- Sits inside the end of a hollow beam and gives screws something to bite in. The beam carries a rotating brush.
- Beam: inside 26 mm wide and 86 mm high, walls 2 mm.
- Datum: the beam's end face and the underside of its top wall.
- Two M6 screws enter through the end plate, 20 and 71 mm below the top wall.
- Two more come down through the top wall, 35 and 130 mm from the end; they hold sheet covers.
- Screws reach 8.4 mm past the end face and 8.9 mm past the top wall.
- The end plate passes on up to 300 N along the machine's travel, when the brush meets an obstacle.
- Quantity: 300 a year. Damp inside the beam.

Two screws enter from the end and two from above, at right angles, so one piece of angle serves all four. It is a 25 mm slice of 6063 angle, which slides into the 26 mm beam with 0.5 mm on each side.

The long leg lies under the top wall and is 150 mm long, 20 mm beyond the far screw. The short leg stands flush with the beam's end and reaches 80 mm down, 9 mm past the lower screw. Both are 8 mm thick, so every screw has its full thread in them, which a 2 mm wall could not give. The end screws clamp the end plate to the bracket alone, since no part of the beam lies between the two. The top screws hold the bracket in the beam and pass the 300 N on to it, so the end plate must be propped before they are taken out to remove the covers.

Sawing and four tapped holes in a jig are the only work.

The part in build123d (millimetres):

```python
"""Left bracket."""

from build123d import *

X = Vector(1, 0, 0)
Y = Vector(0, 1, 0)
FRAME_T = 2.5
BEAM_H = 90
BEAM_T = 2
BEAM_Z = 5
BEAM_TOP = BEAM_Z + BEAM_H / 2
TOP_SCREWS = {1: (35, 130), -1: (35, 93)}  # from the beam's left and right end
END_SCREW_Z = (28, -23)
BRACKET_L, BRACKET_H, BRACKET_T, BRACKET_W = {1: 150, -1: 110}, 80, 8, 25


def side_view(y=0.0):
    return Plane((0, y, 0), x_dir=X, z_dir=-Y)


def top_view(z=0.0):
    return Plane.XY.offset(z)


def block(xs, ys, zs, mode=Mode.ADD):
    with Locations((sum(xs) / 2, sum(ys) / 2, sum(zs) / 2)):
        Box(*(abs(b - a) for a, b in (xs, ys, zs)), mode=mode)


def rounds(plane, d, depth, spots=((0, 0),), mode=Mode.ADD):
    """Cylinders that stand on the plane; a negative depth goes below it."""
    with BuildSketch(plane) as circles:
        with Locations(*spots):
            Circle(d / 2)
    extrude(circles.sketch, amount=depth, dir=plane.z_dir, mode=mode)


def holes(plane, d, spots=((0, 0),), reach=FRAME_T):
    """Through holes that reach to both sides of the plane."""
    rounds(plane.offset(-reach), d, 2 * reach, spots, Mode.SUBTRACT)


side = 1

w = BRACKET_W / 2
with BuildPart() as angle:
    block((-w, w), (0, BRACKET_L[side]), (-BRACKET_T, 0))
    block((-w, w), (0, BRACKET_T), (-BRACKET_H, 0))
    holes(top_view(), 6, [(0, y) for y in TOP_SCREWS[side]], BRACKET_T)
    holes(side_view(), 6, [(0, z - BEAM_TOP + BEAM_T) for z in END_SCREW_Z], BRACKET_T)

result = angle.part
```
